- Closes the gap between the tip of a moving spiral wall and the flat floor opposite, in an oil-free vacuum pump.
- The groove in the tip is 2.0 mm wide and 4.2 mm deep, with round ends. Every half turn it narrows to 1.83 mm.
- The floor runs 0.2 mm from the tip.
- Sponge cord, 2 mm thick, lies under the seal and should be squeezed about 30%.
- Groove centre line: 16 quarter arcs. Arc n (0 to 15) has radius 27 + 4.5n mm and runs from 190° + 90n; its centre is 3.182 mm from the scroll axis at 325° + 90n. The groove starts at 253° in the first arc.
- Slides at 0.75 m/s on hard anodised aluminium, dry, up to about 80 °C.
- 2,000 a year.

Dry sliding on an anodised floor calls for PTFE, here with 15% polyimide filler against wear.

From groove bottom to floor is 4.2 + 0.2 = 4.4 mm. The cord at 30% squeeze takes 1.4 mm, which leaves a seal 3 mm high. That is a sheet thickness, so the spiral is laser cut flat from 3 mm skived sheet and needs no bending into place. The 18 mm between its turns leaves room to nest more seals.

A width of 1.9 mm lets it rise freely in the 2 mm groove, while the 1.83 mm waists pinch it by 0.07 mm and hold it during assembly.

The strip is about 1.48 m long. Warmed by 60 K, it outgrows the aluminium by roughly 10 mm, so it stops about 15 mm short of the groove's outer end. Both ends are round, like the groove. As the seal wears, the cord can follow by 0.6 mm at most.

The part in build123d (millimetres):

```python
"""Orbiting tip seal."""

from math import ceil, cos, hypot, radians, sin, sqrt
from build123d import *

WRAP_PITCH = 18
QUARTERS = 16
FIRST_RADIUS = 27
WRAP_START = 190
SEAL_WIDTH = 1.9
SEAL_HEIGHT = 3
ORBITING_SEAL = (0, 0.7)
SEAL_END = QUARTERS - 0.1  # room to grow when hot


def polar(r, angle, centre=(0, 0)):
    return centre[0] + r * cos(radians(angle)), centre[1] + r * sin(radians(angle))


def arc(centre, r, start, end):
    """Steps (x, y, radius) of a quarter turn at most; a positive radius turns left."""
    n = -int(-abs(end - start) // 90)
    return [(*polar(r, start + (end - start) * k / n, centre), r if end > start else -r) for k in range(1, n + 1)]


def spiral_point(quarter, offset=0):
    """So many quarter turns along the orbiting wrap's middle line, and so far outside it."""
    centre = polar(WRAP_PITCH / 4 / sqrt(2), WRAP_START + 90 * int(quarter) + 135)
    return polar(FIRST_RADIUS + int(quarter) * WRAP_PITCH / 4 + offset, WRAP_START + 90 * quarter, centre)


def spiral(start, end, offset=0):
    way = 1 if end > start else -1
    stops = sorted({start, end, *range(ceil(min(start, end)), ceil(max(start, end)))})[::way]
    return [(*spiral_point(b, offset), way * (FIRST_RADIUS + int(min(a, b)) * WRAP_PITCH / 4 + offset)) for a, b in zip(stops, stops[1:])]


def along(offset, start=0, end=QUARTERS):
    return [spiral_point(start, offset), *spiral(start, end, offset)]


def band(half, offset, start=0, end=QUARTERS):
    """A spiral strip with round ends."""
    first, last = WRAP_START + 90 * start, WRAP_START + 90 * end
    return [*along(offset + half, start, end), *arc(spiral_point(end, offset), half, last, last + 180),
            *spiral(end, start, offset - half), *arc(spiral_point(start, offset), half, first - 180, first)]


def profile(outline, plane=Plane.XY):
    with BuildSketch(plane) as sketch:
        with BuildLine():
            for a, b in zip(outline, [*outline[1:], outline[0]]):
                if len(b) == 3:
                    RadiusArc(a[:2], b[:2], -b[2])
                elif hypot(b[0] - a[0], b[1] - a[1]) > 1e-6:
                    Line(a[:2], b)
        make_face()
    return sketch.sketch


outline = band(SEAL_WIDTH / 2, *ORBITING_SEAL, SEAL_END)
z0 = 0
z1 = SEAL_HEIGHT
taper = 0

with BuildPart() as part:
    extrude(profile(outline, Plane.XY.offset(z0)), z1 - z0, dir=(0, 0, 1))
    if taper:
        draft(part.faces().filter_by(Axis.Z, reverse=True), Plane.XY.offset(z0), taper if z1 > z0 else -taper)

result = part.part
```
